Please design the large gear that bows a robot's torso through 30°, at up to 20° a second.

Datum: the waist axis, at the outer face of the torso's side plate.
- Side plate: four M4 threads on a 36 mm circle, at 45°. They pass the torque on.
- Shaft: 12 mm, with a 4 mm key.
- Pinion: steel, module 1.5, 17 teeth, 20° pressure angle. Its axis is 63.75 mm below, and its teeth run from 0.5 to 11.5 mm.
- A fixed tower stands at 14 mm. Gear and screw heads turn in front of it.

Rated torque is 20 N·m, with peaks of 30 N·m. The joint moves slowly, indoors and greased. Low mass matters, as the robot must not be top-heavy. One per robot, 1,000 robots a year.

The centre distance fixes the teeth: 2 × 63.75 / 1.5 - 17 = 68, a ratio of 4. At 30 N·m the pitch radius of 51 mm gives 588 N on the teeth. With a width of 10 mm the root stress is about 588 / (10 × 1.5 × 0.42) = 93 MPa. Aluminium 7075-T6 carries that easily and weighs about a third of steel.

The width also fits the room: 10 mm of gear and 2.2 mm of screw head leave 1.8 mm before the tower.

The blank is turned and its teeth are hobbed. Only about six teeth pass the pinion in 30°, but hobbing cuts the full ring in one set-up, and a sector would need extra work. Six 16 mm holes on a 68 mm circle save mass and leave 7 mm of metal under the tooth roots. The keyway is broached. The four 4.5 mm holes take the screws, so the key only turns the shaft along.

CAD program (CadQuery, mm):

```python
"""Waist gear."""

import math
import cadquery as cq

CLEAR = {2.5: 2.9, 2.9: 3.3, 3: 3.4, 4: 4.5}
WAIST_SHAFT_D = 12
WAIST_MODULE = 1.5
WAIST_TEETH = 68
GEAR_W = 10
HUB_PCD = 36
WAIST_BACKLASH = 0.1
WEIGHT_HOLE, WEIGHT_PCD = 16, 68
KEY = 4
KEYWAY_TO = 7.8


def polar(r, degrees):
    return r * math.cos(math.radians(degrees)), r * math.sin(math.radians(degrees))


def gear_profile(module, teeth, backlash, pressure=20):
    """Involute spur teeth, one of them centred on +X."""
    pitch = module * teeth / 2
    base, tip, root = pitch * math.cos(math.radians(pressure)), pitch + module, pitch - 1.25 * module
    middle = (root + tip) / 2

    def roll(r):
        a = math.acos(base / r)
        return math.degrees(math.tan(a) - a)

    def on(r, side, k):
        half = 90 / teeth - math.degrees(backlash / 2 / pitch) + roll(pitch) - roll(r)
        return polar(r, 360 * k / teeth + side * half)

    profile = cq.Workplane("XY").moveTo(*on(root, -1, 0))
    for k in range(teeth):
        if k > 0:
            profile = profile.lineTo(*on(root, -1, k))
        profile = (
            profile.threePointArc(on(middle, -1, k), on(tip, -1, k))
            .lineTo(*on(tip, 1, k))
            .threePointArc(on(middle, 1, k), on(root, 1, k))
        )
    return profile.close()


def make_waist_gear():
    keyway = cq.Workplane("XY").box(KEY, KEYWAY_TO, GEAR_W, centered=(True, False, False))
    return (
        gear_profile(WAIST_MODULE, WAIST_TEETH, WAIST_BACKLASH)
        .extrude(GEAR_W)
        .faces(">Z")
        .workplane(origin=(0, 0, 0))
        .hole(WAIST_SHAFT_D)
        .polarArray(HUB_PCD / 2, 45, 360, 4)
        .hole(CLEAR[4])
        .polarArray(WEIGHT_PCD / 2, 0, 360, 6)
        .hole(WEIGHT_HOLE)
        .cut(keyway)
    )


result = make_waist_gear()
```
